- Turns on a robot's base and carries its upper arm. 600 a year.
- Datum: base axis, floor z = 0; x right, y rear.
- Below: reducer output face at z 256.5, 97 pilot, twelve M5 on a 72 circle, one 5 mm dowel on it. The base ends at z 242, but for a 165 ring up to z 252.5 for a 165 × 185 × 10 lip seal. Inside it the reducer's fixed housing, 115 across, reaches z 253.5.
- Arm axis: along x at y -50, z 407. The arm's drum is 161 across, from x -52 to 50.
- Left: arm reducer's output face at x -57, 110 pilot, twelve M5 on 100, 5 mm dowel.
- Right: bearing stub, 122 pilot, eight M4 on 132, seated at x 78.
- The arm is lowered in, then pushed left onto its pilot.
- Cables, 29 × 10 together, rise in a tube on the base axis (48 pilot, four M3 on 55) and leave to the right.
- Covers close both sides at x ±93, five M4 each.
- Also screwed on: a stop dog for the base axis on each flank (face at x ±110, two M5 16 apart at z 258); a plate over the floor's opening, 98 across and 2 thick on a 0.8 gasket, six M3 on 91; under the right cover, at x 77, a cable bracket (two M4 at y -28, z 305 and 319) and an M4 earth screw (y 46, z 330).
- Peak torque: 433 N m at the arm, 333 at the base. Splashed coolant.

A hollow fork with cable passages, at 600 a year, suits A356 sand-cast round a core, heat treated to T6 and machined from five sides. Outer faces have 1° of draft from a parting at x = 0.

The left cheek takes the arm's torque, so its web is 10 mm thick under the screws. With about 9 kN in each, friction holds 12 × 9 kN × 0.15 × 0.05 m = 810 N m against 433. The right cheek holds the stub and takes no drive torque.

The machined fork faces lie at x -54 and 54.5. The output enters its pilot by 3 mm, so the arm comes down 3.5 to the right of its place; the 4.5 gap on that side allows it.

An 82 opening in the floor passes the base screws' heads, which reach 80.5 across. Their dowel enters a radial slot, 5 by 6, so it clocks the shoulder without fighting the pilot. A passage 78 × 18 leads the cables right. A 5 mm fillet inside the left cheek feeds its rim as the casting freezes.

The model, in CadQuery:

```python
"""Shoulder."""

import math
import cadquery as cq

UP, DOWN, RIGHT, LEFT, REAR, FRONT = (0, 0, 1), (0, 0, -1), (1, 0, 0), (-1, 0, 0), (0, 1, 0), (0, -1, 0)
J2_Y, J2_Z = -50, 407
STOCK = 2.5  # on machined faces of castings
DRAFT = math.tan(math.radians(1))
LEAD_IN = 0.5
TIGHT = 0.02
DOWEL = 5
MARK, MARK_RUN = 3, 10  # the zero marks are milled slots; a 3 mm blade goes into both at zero
GASKET_GAP = 0.8
CORE_PRINT = 30  # how far a hollow runs on past its mouth
PITCH = {3: 0.5, 4: 0.7, 5: 0.8}
CLEAR = {3: 3.4, 4: 4.5, 5: 5.5, 6: 6.6}
R1_OUT_D, R1_OUT_RING = 97, (72, 12, 5)
R2_OUT_D, R2_OUT_RING = 110, (100, 12, 5)
J1_SEAL_BORE, J1_SEAL_OD, J1_SEAL_WIDTH = 165, 185, 10
J1_OUTPUT = 256.5
SHEET = 2
DOWEL_FLOAT = 0.5  # each way along x: the J1 output's dowel sits in a slot whose width is H7
RING_R, RING_Z, RING_TOP, SHOULDER_FLOOR, SHOULDER_HUB = 100, 243, 267, 306, 266
SHOULDER_X, SHOULDER_RIM, SHOULDER_FORK = 93, 10, (-54, 60, 68)  # left cheek at the axis, both at their feet, right cheek at the axis
SHOULDER = [(J2_Y, J2_Z, 80), (-112, 296, -45), (-42, 283, 12), (44, 283, 12), (32, 323, 40)]
RIM_ROOT = 5  # the fillet inside the left cheek feeds its rim from the boss and the ring
APRON = [(-110, 235, 5), (110, 235, 5), (110, 263, 5), (70, 285, -15), (50, 296, 4), (-48, 296, 4), (-68, 285, -15), (-110, 263, 5)]  # blend from ring to fork
SHOULDER_SCREWS = [(-80.5, 475.5), (-121.5, 384.5), (-46, 277.5), (48, 277.5), (16, 442.5)]  # y, z
ACCESS_D, ACCESS_PLATE_D, ACCESS_RING = 82, 98, (91, 6, 3)
J1_TUBE_HEAD = 48
J1_TUBE_RING = (55, 4, 3)
J2_OUTPUT = -57
J2_STUB_X = 78
J2_STUB_RING = (132, 8, 4)
J2_STUB_PILOT = 122
J2_WEB, J2_WEB_D, J2_WEB_BORE = J2_OUTPUT - 10, 114, 86  # the left cheek's face under the output screws
LOOP_BOSS_X = 77
LOOP_SCREW_Y = -28
LOOP_SCREW_Z = (305, 319)
SHOULDER_EARTH = (LOOP_BOSS_X, 46, 330)
CABLE_WAY = (78, 18)
CABLE_WAY_Z = 288
DRUM_R = 80
DRUM_X = (-52, 50)
J2_NECK, J2_NECK_D, J2_BOSS_D = DRUM_X[1] + 4.5, 146, 2 * DRUM_R + 3  # the drum runs between the machined faces of the shoulder's neck and boss
LUG = (32, 16)
LUG_HOLES = 16
LUG_X, LUG_Z = 110, 258


def frame(at, way):
    """A workplane whose z points along way."""
    return cq.Workplane(cq.Plane(at, REAR if way[0] else RIGHT, way))


def polar(r, angle):
    return r * math.cos(math.radians(angle)), r * math.sin(math.radians(angle))


def bolt_ring(ring, at=(0, 0, 0), way=UP):
    """The points of a bolt ring, half a pitch off the frame's x axis."""
    return frame(at, way).polarArray(ring[0] / 2, 180 / ring[1], 360, ring[1])


def arcs_of(circles, grow=0):
    """Start, middle and end of each arc of an outline."""
    circles = [(a, b, max(r + grow, 0.5) if r > 0 else r + grow) for a, b, r in circles]
    normals = [math.degrees(math.atan2(q[1] - p[1], q[0] - p[0]) - math.acos((p[2] - q[2]) / math.dist(p[:2], q[:2])))
               for p, q in zip(circles, circles[1:] + circles[:1])]
    arcs = []
    for (a, b, r), first, last in zip(circles, normals[-1:] + normals, normals):
        sweep = (last - first) % 360 if r > 0 else -((first - last) % 360)
        arcs.append([(a + u, b + v) for u, v in (polar(r, first + part * sweep) for part in (0, 0.5, 1))])
    return arcs


def outline(work, circles, grow=0):
    """A closed wire of arcs and their common tangents, drawn on a workplane."""
    arcs = arcs_of(circles, grow)
    work = work.moveTo(*arcs[0][0])
    for arc, following in zip(arcs, arcs[1:]):
        work = work.threePointArc(arc[1], arc[2]).lineTo(*following[0])
    return work.threePointArc(arcs[-1][1], arcs[-1][2]).close()


def drafted(circles, half):
    """An outline in y and z, run out to x = -half and half with draft from the parting at x = 0."""
    wires = [outline(cq.Workplane("YZ", origin=(x, 0, 0)), circles, (half - STOCK - abs(x)) * DRAFT).val() for x in (-half, 0, half)]
    return cq.Workplane(obj=cq.Solid.makeLoft(wires, True))


def turned(profile):
    """A profile of (radius, height), revolved about z."""
    return cq.Workplane("XZ").polyline(profile).close().revolve(360, (0, 0, 0), (0, 1, 0))


def rod(d, start, end, at=(0, 0, 0), way=UP):
    return frame(at, way).workplane(offset=start).circle(d / 2).extrude(end - start)


def fitted(d, deep, at, way):
    """An H7 seat with a lead-in."""
    r = d / 2
    tool = turned([(0, -deep), (r, -deep), (r, -LEAD_IN), (r + LEAD_IN, 0), (0, 0)]).val()
    return frame(at, way).eachpoint(lambda loc: tool.moved(loc), True)


def tapped(points, d, deep):
    """Tapped holes, with their pilot holes, at the points of a workplane."""
    r, core, end = d / 2, (d - PITCH[d]) / 2, deep + 2 * PITCH[d]
    tool = turned([(0, 0), (r, 0), (r, -deep), (core, -deep), (core, -end), (0, -end - core * math.tan(math.radians(20)))]).val()
    return points.eachpoint(lambda loc: tool.moved(loc), True)


def lug(at, way, high):
    """An obround boss whose top lies at the point."""
    apart = (LUG[0] - LUG[1]) / 2
    ends = [(-apart, 0, LUG[1] / 2), (apart, 0, LUG[1] / 2)]
    wires = [outline(frame(at, way).workplane(offset=z), ends, grow).val() for z, grow in ((-high, 0.6), (-1, 0), (0, -1))]
    return cq.Workplane(obj=cq.Solid.makeLoft(wires, True))


LOOP_SCREWS = [(LOOP_BOSS_X, LOOP_SCREW_Y, z) for z in LOOP_SCREW_Z]


def on_j1(z):
    return 0, 0, z


def on_j2(x):
    return x, J2_Y, J2_Z


def shoulder_skin():
    skin = (
        cq.Workplane("YZ")
        .polyline([(0, RING_Z - STOCK), (RING_R, RING_Z - STOCK), (RING_R, RING_TOP), (40, SHOULDER_FLOOR), (0, SHOULDER_FLOOR)])
        .close()
        .revolve(360, (0, 0, 0), (0, 1, 0))
        .edges(cq.selectors.RadiusNthSelector(-1))
        .edges(">Z")
        .fillet(5)
    )
    skin = skin.intersect(drafted(APRON, RING_R + 1)).union(drafted(SHOULDER, SHOULDER_X + STOCK))
    for way in (LEFT, RIGHT):
        skin = skin.union(lug((way[0] * (LUG_X + STOCK), 0, LUG_Z), way, 17))
    return skin


def shoulder_room():
    left, foot, right = SHOULDER_FORK
    gap = [(-foot, SHOULDER_FLOOR), (foot, SHOULDER_FLOOR), (foot, SHOULDER_FLOOR + 20), (right, SHOULDER_FLOOR + 50), (right, J2_Z + 100), (-foot, J2_Z + 100)]
    out = SHOULDER_X + CORE_PRINT

    room = cq.Workplane("XZ", origin=(0, 100, 0)).polyline(gap).close().extrude(250).edges("|Y").fillet(4)
    room = room.cut(rod(J2_BOSS_D, -foot - 1, left + STOCK, on_j2(0), RIGHT))  # a round boss faces the drum
    room = room.union(outline(cq.Workplane("YZ", origin=(right + 6, 0, 0)), SHOULDER, -SHOULDER_RIM).extrude(out - right - 6))
    room = room.cut(rod(J2_NECK_D, J2_NECK - STOCK, out, on_j2(0), RIGHT))  # neck round the stub
    for post in (*LOOP_SCREWS, SHOULDER_EARTH):
        room = room.cut(rod(12, -10, STOCK, post, RIGHT))

    bay = outline(cq.Workplane("YZ", origin=(-out, 0, 0)), SHOULDER, -SHOULDER_RIM).extrude(out - foot - 6)
    bay = bay.faces(">X").edges().fillet(RIM_ROOT)
    room = room.union(bay.cut(rod(J2_WEB_D + 8, J2_WEB - STOCK, left, on_j2(0), RIGHT)))

    cable_way = (
        cq.Workplane("YZ", origin=(-foot - 10, 0, CABLE_WAY_Z))
        .rect(*CABLE_WAY)
        .extrude(foot + 10 + right + 14)
        .edges("|X")
        .fillet(5)
    )
    hub = turned([(0, SHOULDER_HUB + STOCK), (48, SHOULDER_HUB + STOCK), (52, SHOULDER_HUB + 7),
                  (52, SHOULDER_FLOOR - 12), (49, SHOULDER_FLOOR - 9), (0, SHOULDER_FLOOR - 9)])
    return (
        room.union(cable_way)
        .union(hub)
        .union(rod(ACCESS_D, SHOULDER_FLOOR - 10, SHOULDER_FLOOR + 1))
        .union(rod(J2_WEB_BORE, J2_WEB - 5, left + STOCK + 1, on_j2(0), RIGHT))
    )


link = shoulder_skin().cut(shoulder_room())

# underside, seal and reducer
link = (
    link.cut(rod(900, 0, 30, on_j1(RING_Z), DOWN))
    .cut(fitted(J1_SEAL_OD, J1_SEAL_WIDTH, on_j1(RING_Z), DOWN))
    .cut(rod(J1_SEAL_BORE + 5, -1, 0, on_j1(RING_Z + J1_SEAL_WIDTH), DOWN))
)

# zero marks
j1_mark = cq.Workplane(cq.Plane((0, RING_R - 1, RING_Z), REAR, DOWN))
j2_mark = cq.Workplane(cq.Plane((SHOULDER_FORK[0] - 6.5, J2_Y - DRUM_R - 1, J2_Z), RIGHT, FRONT))
for mark, deep in ((j1_mark, 5), (j2_mark, 3.5)):
    link = link.cut(mark.center(MARK_RUN / 2, 0).slot2D(MARK_RUN + MARK, MARK).extrude(-deep))

# J1 output and tube
link = (
    link.cut(fitted(R1_OUT_D, 2.5, on_j1(J1_OUTPUT - 2.5), DOWN))
    .cut(fitted(J1_TUBE_HEAD, 13, on_j1(J1_OUTPUT), DOWN))
    .cut(rod(ACCESS_D, 0, 4, on_j1(SHOULDER_HUB), UP))
    .cut(bolt_ring(R1_OUT_RING, on_j1(J1_OUTPUT), DOWN).circle(CLEAR[R1_OUT_RING[2]] / 2).extrude(-13))
    .cut(
        cq.Workplane("XY", origin=(R1_OUT_RING[0] / 2, 0, J1_OUTPUT))
        .slot2D(DOWEL + 2 * DOWEL_FLOAT, DOWEL)
        .extrude(SHOULDER_HUB + 0.5 - J1_OUTPUT)
    )
    .cut(tapped(bolt_ring(J1_TUBE_RING, on_j1(J1_OUTPUT), DOWN), J1_TUBE_RING[2], 11))
)

# access plate
link = (
    link.cut(rod(ACCESS_PLATE_D + 1, -SHEET - GASKET_GAP, 0, on_j1(SHOULDER_FLOOR), UP))
    .cut(tapped(bolt_ring(ACCESS_RING, on_j1(SHOULDER_FLOOR - SHEET - GASKET_GAP), UP), ACCESS_RING[2], 7.5))
)

# lugs, and both cheeks of the fork: the gasket face and the cover's threads
for way in (LEFT, RIGHT):
    side = way[0]
    lug_holes = frame((side * LUG_X, 0, LUG_Z), way).pushPoints([(-LUG_HOLES / 2, 0), (LUG_HOLES / 2, 0)])
    face = cq.Workplane("YZ", origin=(side * SHOULDER_X, 0, 0))
    cover_screws = frame((side * SHOULDER_X, 0, 0), way).pushPoints([(y, side * z) for y, z in SHOULDER_SCREWS])
    link = (
        link.cut(rod(900, 0, 30, (side * LUG_X, 0, 0), way))
        .cut(tapped(lug_holes, 5, 9))
        .cut(outline(face, [(-125, 280, 12), (70, 280, 12), (70, 485, 12), (-125, 485, 12)]).extrude(side * 5))
        .cut(tapped(cover_screws, 4, 10))
    )

# J2 output; one dowel between a reducer's output screws clocks the link
link = (
    link.cut(rod(J2_WEB_D, 0, 3, on_j2(J2_WEB), LEFT))
    .cut(rod(J2_BOSS_D + 4, 0, 3, on_j2(SHOULDER_FORK[0]), RIGHT))
    .cut(rod(J2_NECK_D + 4, 0, 3, on_j2(J2_NECK), LEFT))
    .cut(fitted(R2_OUT_D, SHOULDER_FORK[0] - J2_OUTPUT, on_j2(SHOULDER_FORK[0]), RIGHT))
    .cut(bolt_ring(R2_OUT_RING, on_j2(J2_WEB), LEFT).circle(CLEAR[R2_OUT_RING[2]] / 2).extrude(-14))
    .cut(rod(DOWEL - TIGHT / 2, -14, 0, (J2_WEB, J2_Y + R2_OUT_RING[0] / 2, J2_Z), LEFT))
)

# J2 stub
link = (
    link.cut(rod(J2_STUB_RING[0] + 8, 0, SHOULDER_X - J2_STUB_X, on_j2(J2_STUB_X), RIGHT))
    .cut(fitted(J2_STUB_PILOT, 25, on_j2(J2_STUB_X), RIGHT))
    .cut(tapped(bolt_ring(J2_STUB_RING, on_j2(J2_STUB_X), RIGHT), J2_STUB_RING[2], 9))
)

# boss pads, with the bracket screws and the earth screw
for post in (*LOOP_SCREWS, SHOULDER_EARTH):
    link = link.cut(rod(15, 0, 3, post, RIGHT)).cut(tapped(frame(post, RIGHT), 4, 10.5))

result = link
```
